Design the upper plate of a hexacopter's inner frame. It closes six arm roots from above and carries two battery packs, 5.2 kg together. Datum: centre, x right as seen from the front, y back, mm.

- Root blocks: radius 113, every 60° from 0°; M3 screws at ±16 radially, ±20.5 across. Each has a crown, 28.3 wide, that rises through the plate from radius 93 outward.
- Braces: M3 screws at (±41, ±129.5). Posts: M4 screws at (±50, ±50); they hang a 7 kg payload from this plate and the deck below together.
- Fuses and plugs below need hand access over about 120 × 80 in the middle.
- Straps, 20 × 1.5, pass at (±92.75, ±35).
- Battery sockets, 14 × 28 along y, pass at (±112, −50), with M3 threads 18.5 either side along y.
- Pack stops: M3 threads at (±22, ±115).

Blocks push inward with 1.1 kN each; a landing is 3 g. It enters through a 300 mm hatch. 120 yearly.

Everything here is an opening or a hole in one plane, so the board is laser-cut from 1.5 mm 6061-T6 and anodised. A 280 mm disc passes the hatch and leaves about 8 mm of metal outside the block screws' holes and 2.6 mm outside the braces'.

Six notches, 30 mm wide and open at the rim, start at radius 92 mm and clear the crowns by 0.85 mm a side. The window for fuses and plugs is 122 × 80 mm, which keeps 7.75 mm of metal between it and the post holes.

Each block's 1.1 kN spreads over four screws: 275 N on 3 × 1.5 mm is about 61 MPa of bearing pressure. A 3 g landing is harder: an estimated 232 of 276 MPa, to be tested with packs and payload aboard.

The straps get 4 × 22 mm slots. The sheet is too thin for good M3 threads, so the stops screw into four nuts pressed in from below. The sockets' four holes can't take such nuts: their centres lie only 4.2 mm from the edge of the socket's opening, and a pressed M3 nut needs about 4.8 mm, or the edge can bulge and the nut lose its grip. These four are plain 3.4 mm holes, for M3 × 10 screws with lock nuts below. The lock nuts are tightened before the board goes in, as they are hard to reach afterwards.

The part in CadQuery (millimetres):

```python
"""Centre board."""

import math
import cadquery as cq

ARMS = (300, 240, 180, 120, 60, 0)  # bearings of rotors 1 to 6; the nose is -y, odd rotors turn clockwise
CLEAR = {2: 2.4, 3: 3.4, 4: 4.5}  # clearance holes
CLOSE_HOLE = 3.2  # for an M3 screw that also locates
CLINCH_HOLE = 4.2
STRUT_Y = 84
YOKE_ARM, YOKE_REACH = 60, 32  # bearing of a slanting arm; radial distance between a block's screws
YOKE_X = STRUT_Y / math.tan(math.radians(YOKE_ARM))
BLOCK = (40, 47, 40.5)
BLOCK_SCREWS = (YOKE_REACH, 41)
BLOCK_AT = math.hypot(YOKE_X, STRUT_Y) + BLOCK_SCREWS[0] / 2
BOARD_D, BOARD_T, BOARD_NOTCH = 280, 1.5, 30
BRACE_Y = 129.5
BRACE_SPAN = 82
BOARD_WINDOW, BOARD_CORNER = (122, 80), 12  # over the distribution board's plugs and fuses
PACK, PACK_GAP = (91, 207, 64), 2  # within the 95 x 215 x 70 battery space
PACK_X = (PACK[0] + PACK_GAP) / 2
STRAP_Y = 35
STRAP_T = 1.5
STRAP_SLOT = (4, 22)
STRAP_X = PACK_X + PACK[0] / 2  # inner face of a strap
STOP_SCREWS = (44, 9)
STOP_PAD, STOP_SQUEEZE = 3, 0.5  # foam on each angle, against the packs' ends
STOP_Y = PACK[1] / 2 + STOP_PAD - STOP_SQUEEZE
MAINS = ((-112, -50), (112, -50))
MAIN_BODY = (28, 14, 16)
MAIN_SCREWS = 37
PAYLOAD_SQUARE = 100  # four M4 on a square


def corners(size, at=(0, 0)):
    return [(at[0] + sx * size[0] / 2, at[1] + sy * size[1] / 2) for sx in (-1, 1) for sy in (-1, 1)]


def turn(bearing):
    return cq.Location((0, 0, 0), (0, 0, 1), bearing)


def spot(bearing, radius):
    """A place on a level face, with its own x pointing outward."""
    return turn(bearing) * cq.Location((radius, 0, 0))


def plan(place, points):
    return [(place * cq.Location((x, y, 0))).toTuple()[0][:2] for x, y in points]


def openings(spots, width, height, radius):
    """Cutters for round-cornered openings through the board."""
    return cq.Workplane("XY").pushPoints(spots).rect(width, height).extrude(BOARD_T).edges("|Z").fillet(radius)


PAYLOAD_HOLES = corners((PAYLOAD_SQUARE, PAYLOAD_SQUARE))
MAIN_HOLES = [(x, y + s * MAIN_SCREWS / 2) for x, y in MAINS for s in (-1, 1)]  # too near the opening for pressed nuts: M3 x 10 with lock nuts
STOP_PAIR = [(s * STOP_SCREWS[0] / 2, STOP_SCREWS[1]) for s in (-1, 1)]
STOPS = [turn(a) * cq.Location((0, STOP_Y, 0)) for a in (0, 180)]
STOP_HOLES = [p for stop in STOPS for p in plan(stop, STOP_PAIR)]
BLOCK_PLAIN, BLOCK_PINCH = corners(BLOCK_SCREWS)[0::2], corners(BLOCK_SCREWS)[1::2]  # a block's screws on its whole side, and on its slit one
PLAIN_HOLES = [*(p for a in ARMS for p in plan(spot(a, BLOCK_AT), BLOCK_PLAIN)), *corners((BRACE_SPAN, 2 * BRACE_Y))]
PINCH_HOLES = [p for a in ARMS for p in plan(spot(a, BLOCK_AT), BLOCK_PINCH)]
FRAME_HOLES = [*PLAIN_HOLES, *PINCH_HOLES]
STRAP_SLOTS = corners((2 * STRAP_X + STRAP_T, 2 * STRAP_Y))

notches = (
    cq.Workplane("XY")
    .polarArray(BLOCK_AT + BLOCK[0] / 2 - 1, 0, 360, len(ARMS))
    .rect(2 * BLOCK[0], BOARD_NOTCH)
    .extrude(BOARD_T)
    .edges("|Z")
    .fillet(2)
)

board = (
    cq.Workplane("XY")
    .circle(BOARD_D / 2)
    .extrude(BOARD_T)
    .cut(notches)
    .edges("|Z")
    .filter(lambda e: abs(math.hypot(e.Center().x, e.Center().y) - BOARD_D / 2) < 0.01)
    .fillet(2)
    .cut(openings([(0, 0)], *BOARD_WINDOW, BOARD_CORNER))
    .cut(openings(STRAP_SLOTS, *STRAP_SLOT, 1.5))
    .cut(openings(MAINS, MAIN_BODY[1] + 0.6, MAIN_BODY[0] + 0.6, 2))
)
for d, spots in ((CLEAR[4], PAYLOAD_HOLES), (CLEAR[3], MAIN_HOLES), (CLOSE_HOLE, FRAME_HOLES), (CLINCH_HOLE, STOP_HOLES)):
    board = board.pushPoints(spots).circle(d / 2).cutThruAll()

result = board
```
